An axle that carries a finger knob at one end and turns a small printed drum, deep inside a tube, at the other. Distances run outwards from the tube's middle.

- The drum's hub spans 5.55 to 11.55 mm. Its hole is a D: 3.98 mm across, with the flat 1.49 mm from the axis.
- A spring pulls the axle outwards with 2.7 N, and a user may pull with 30 N. The drum must not come off the inner end.
- The axle turns in a bearing bored 4.1 mm from 12 to 18 mm, and in a sleeve of the same bore from 18.9 to 53.4 mm.
- The knob spans 55 to 67 mm and may take 100 N sideways at 66 mm.
- An identical axle faces this one across the middle. Each can move 0.4 mm inwards.
- Indoors; 6,000 a year.

The sideways load acts 12.6 mm beyond the sleeve's mouth, so the bending moment is 1,260 N·mm. In a 4 mm rod that makes 200 MPa, which stainless 303 bears. The rod is used as drawn over its long middle, with 0.1 mm of play in the 4.1 mm bores.

It is 60 mm long, from 3.75 to 63.75 mm. The knob is moulded over the last 8.75 mm; the knurl there is drawn plain. The two axles end 7.5 mm apart, so they never meet.

A flat 0.5 mm deep drives the drum with a light press. It ends at 11.65 mm, before the bearing, which therefore sees only full round rod.

Behind the hub, a groove 0.65 mm wide and 3.2 mm across takes a standard E-clip. The 1.2 mm collar beyond it sees about 3 MPa at 30 N. A 0.3 mm chamfer leads the rod into its bores.

The part in CadQuery (millimetres):

```python
"""Shaft."""

import cadquery as cq

DRUM_HUB_L = 6
SHAFT_D, SHAFT_L, SHAFT_FLAT = 4, 60, 0.5  # drawn rod; its flat drives the digit drum
COLLAR_L = 1.2  # beyond the groove for the clip
LEAD_IN = 0.3
DISC_T = 6
DISC_X = 15
FELT_T = 0.5
FELT_SQUEEZE = 0.05
CLIP_BORE = 3.2
CLIP_T = 0.6
CLIP_GROOVE_W = CLIP_T + 0.05
DRUM_OFFSET = DISC_T / 2 + FELT_T - FELT_SQUEEZE
DIGIT_X = DISC_X - DRUM_OFFSET
CLIP_X = DIGIT_X - DRUM_HUB_L - CLIP_T  # the clip passes the spring's pull to the digit drum's hub
SHAFT_X = CLIP_X - COLLAR_L
SHAFT_FLAT_L = DIGIT_X - SHAFT_X + 0.1  # leaves room for the longest hub behind the clip


def axle(d, length, flat, flat_l):
    """A rod with a lead-in and a flat at the drum's end, z = 0."""
    rod = cq.Workplane("XY").circle(d / 2).extrude(length).faces("<Z").edges().chamfer(LEAD_IN)
    flat_cut = cq.Workplane("XY").center(d / 2, 0).rect(2 * flat, d).extrude(flat_l)
    return rod.cut(flat_cut)


groove = (
    cq.Workplane("XY")
    .workplane(offset=COLLAR_L)
    .circle(SHAFT_D)
    .circle(CLIP_BORE / 2)
    .extrude(CLIP_GROOVE_W)
)
shaft = axle(SHAFT_D, SHAFT_L, SHAFT_FLAT, SHAFT_FLAT_L).cut(groove)

result = shaft
```
